Twenty-four control wires leave a cabinet door in one upright sleeve, 21 mm across, which then runs free for 475 mm along the hinge and is mostly twisted as the door swings 105°; the sleeve must be held on the door so that it neither slides nor turns there. Its near side has to run 10 mm off the door's inner face, and the door offers two 6.6 mm holes, one above the other 26 mm apart, 39 mm from the sleeve's middle toward the hinge. On that side the door's folded edge is 66 mm from the sleeve's middle, and with the door shut the guard on the hinge post's edge begins at 51 mm, 26 mm off the door; the free length holds about 0.2 kg of copper (24 × 2.1 mm² × 475 mm), and 150 brackets a year are needed for indoor cabinets.

Cable ties grip a sleeve well if they can pass right round a web beneath it, so the bracket is a raised comb on a foot. It is laser-cut from 2 mm DC01 steel, bent twice and zinc-plated; the load is only a few newtons.

The two 45° bends lift the comb by 8 mm. Its top is then 10 mm off the door, where the sleeve has to lie, and the straps pass underneath.

There are two ties, 18 mm apart, because a single one would let the sleeve tilt. Each goes round a web 16 mm wide, narrower than the 21 mm sleeve, so the strap pulls the sleeve down on to it. On the foot's side the strap passes through a 6 × 12 mm slot. On the free side the gap is open, so the strap can be led in from the edge.

The foot has two 6.6 mm holes beside the sleeve, where a tool can reach them. It ends 49 mm from the sleeve's middle, 2 mm short of the guard on the post.

CAD program (build123d, mm):

```python
"""Harness bracket. The origin is on the door's inner face, behind the sleeve's middle; y is up, z points off the door.

The comb stands off the door under the sleeve; the foot lies toward +x, where the hinge is.
"""

from build123d import *

BRACKET_EDGE = 10  # from a bracket's hole to its edge
BRACKET_Y = -399
BRACKET_SCREWS = 26
SLEEVE_Y = -360
BRACKET_RISE = 10
COMB, COMB_KNEE, COMB_TIES, COMB_GAP, COMB_SLOT, COMB_SLOT_AT = (43, 50), 20, 18, (16, 12), (6, 12), 11
PLATE = 2
KNEE = 1.25
CLEAR = {3: 3.4, 4: 4.5, 5: 5.5, 6: 6.6, 8: 9, 12: 13.5}


def bent(points, thickness, radius):
    """Section of a bent strip: its middle line runs through points, radius is the inner one."""
    with BuildSketch() as section:
        with BuildLine():
            FilletPolyline(*points, radius=radius + thickness / 2)
        trace(line_width=thickness)
    return section.sketch


def joggle(start, end, rise):
    """Section of a strip that steps down by rise at 45 degrees; the step begins at start, the strip ends at end."""
    knee = start + KNEE
    return bent([(start - 1, rise + PLATE / 2), (knee, rise + PLATE / 2), (knee + rise, PLATE / 2), (end, PLATE / 2)], PLATE, PLATE)


foot, rise, root = SLEEVE_Y - BRACKET_Y, BRACKET_RISE - PLATE, COMB_KNEE - 1
with BuildPart() as bracket:
    extrude(Plane.XZ * joggle(COMB_KNEE, foot + BRACKET_EDGE, rise), COMB[1] / 2, both=True)
    with BuildSketch(Plane.XY.offset(rise)):
        with Locations((root - COMB[0] / 2, 0)):
            Rectangle(*COMB)
        for size, at in ((COMB_GAP, root - COMB[0] + COMB_GAP[0] / 2), (COMB_SLOT, COMB_SLOT_AT)):
            with Locations((at, COMB_TIES / 2), (at, -COMB_TIES / 2)):
                Rectangle(*size, mode=Mode.SUBTRACT)
    extrude(amount=PLATE)
    with Locations((foot, BRACKET_SCREWS / 2), (foot, -BRACKET_SCREWS / 2)):
        Hole(CLEAR[6] / 2)

result = bracket.part
```
